A sampler's arm rests on a hollow tower, with its motor on top. Both need a neat cover that lifts off for repairs; 300 a year.

Datum: x = 0 at the tower's front face, y = 0 at its right face, z = 0 at its top. In plan the tower is 100 long in x and 83 wide. Its front corners have a radius of 10, the others 4, and the rear left corner is cut off at 45 mm along each side.

The arm leaves to the front. With its lid it is 60 wide, from y 9 to 69, and 37 high. The motor, 42.3 square, has its axis at x 36, y 36 and its top at z 78.5.

Two M3 spacers are ready for screws. One ends at x 89, y −0.5, z 9 and faces right; the other ends at x 36, y 83.5, z 9 and faces left. Hands will lean on the cover, and it gets wiped. It is in full view and matches a painted cabinet.

The plan has five corners. In sheet metal the roof would have to be welded to five bent walls and ground, 300 times a year. A small single-cavity mould makes the rounded box in one piece, so the cover is injection moulded in ABS and painted.

The wall is 2.5 mm and the height 90. The cover follows the tower's outline with 0.7 mm of play and laps 2 mm over its top. Its roof stays 7 mm above the motor. The sides lean 1 degree to leave the tool, and the upper edge is rounded by 4 mm.

The arm passes through a notch in the front wall, open at the bottom, so the cover lifts straight off. It clears the arm's lid by 1.5 mm above and 0.8 at the sides. The notch's edges lean 3 degrees, because there the two halves of the mould close on each other and would scrape if they were upright.

Two 3.4 mm holes are drilled in a jig, where the walls meet the spacers.

The part in CadQuery (millimetres):

```python
"""Tower cover. The brief's datum lies at x = 218, y = 18, z = 522 here; the axes point the same way."""

import math
import cadquery as cq

TOWER_NOSE = 218
TOWER_BACK = 318
TOWER_RIGHT = 18
TOWER_LEFT = 101
TOWER_CORNER = 45
TOWER_NOSE_R = 10
COVER_BOTTOM, COVER_TOP, COVER_WALL, COVER_GAP, COVER_SCREW = 520, 610, 2.5, 0.7, (307, 531)
TAB_T = 3
ARM_TOP = 557.5
ARM_RIGHT = 28.5
ARM_LEFT = 85.5
ARM_COVER_T = 1.5
ARM_MOTOR_X = 254
CLEAR = {2.5: 2.9, 3: 3.4, 4: 4.5, 5: 5.5}
TOWER_DRAFT = 1
NOTCH_DRAFT = 3  # of the notch's edges, where steel shuts on steel
RIGHT = (1, 0, 0)
BACK = (0, 1, 0)
FRONT = (0, -1, 0)


def tan(angle):
    return math.tan(math.radians(angle))


COVER_POSTS = [(COVER_SCREW[0], ARM_RIGHT - TAB_T, 8, FRONT), (ARM_MOTOR_X, ARM_LEFT, 16, BACK)]  # x, the face that each stands on, its length and direction


def tower_plan(grow):
    r, cut = 4 + grow, TOWER_CORNER + grow * (2 - math.sqrt(2))
    nose, back, right, left = TOWER_NOSE - grow, TOWER_BACK + grow, TOWER_RIGHT - grow, TOWER_LEFT + grow
    corners = [(nose, right), (back, right), (back, left - cut), (back - cut, left), (nose, left)]
    return (
        cq.Sketch()
        .polygon(corners + corners[:1])
        .vertices("not <X")
        .fillet(r)
        .reset()
        .vertices("<X")
        .fillet(TOWER_NOSE_R + grow)
        .reset()
    )


def tower_cover_body(wall):
    height = COVER_TOP - COVER_BOTTOM - wall
    middle = ((TOWER_NOSE + TOWER_BACK) / 2, (TOWER_RIGHT + TOWER_LEFT) / 2, COVER_BOTTOM)
    # The drafted block is drawn too tall, then trimmed to its exact height
    return (
        cq.Workplane("XY", origin=(0, 0, COVER_BOTTOM))
        .placeSketch(tower_plan(COVER_GAP + COVER_WALL - wall))
        .extrude(height + 1, taper=TOWER_DRAFT)
        .intersect(cq.Workplane("XY", origin=middle).box(200, 200, height, centered=(True, True, False)))
        .faces(">Z")
        .edges()
        .fillet(COVER_WALL + 1.5 - wall)
    )


def tower_cover_notch():  # the arm passes through it
    half, top = (ARM_LEFT - ARM_RIGHT) / 2 + ARM_COVER_T + 0.8, ARM_TOP + ARM_COVER_T + 1.5
    middle, foot = (ARM_LEFT + ARM_RIGHT) / 2, half + (top - COVER_BOTTOM) * tan(NOTCH_DRAFT)
    corners = [
        (middle - foot, COVER_BOTTOM),
        (middle + foot, COVER_BOTTOM),
        (middle + half, top),
        (middle - half, top),
    ]
    profile = cq.Sketch().polygon(corners + corners[:1]).vertices(">Y").fillet(4).reset()
    return cq.Workplane("YZ", origin=(TOWER_NOSE - 5, 0, 0)).placeSketch(profile).extrude(9)


cover = tower_cover_body(0).cut(tower_cover_body(COVER_WALL)).cut(tower_cover_notch())

for x, face, length, way in COVER_POSTS:
    start = (x, face + way[1] * (length - 1), COVER_SCREW[1])
    cover = cover.cut(
        cq.Workplane(cq.Plane(start, RIGHT, way)).circle(CLEAR[3] / 2).extrude(COVER_WALL + 2)
    )

result = cover
```
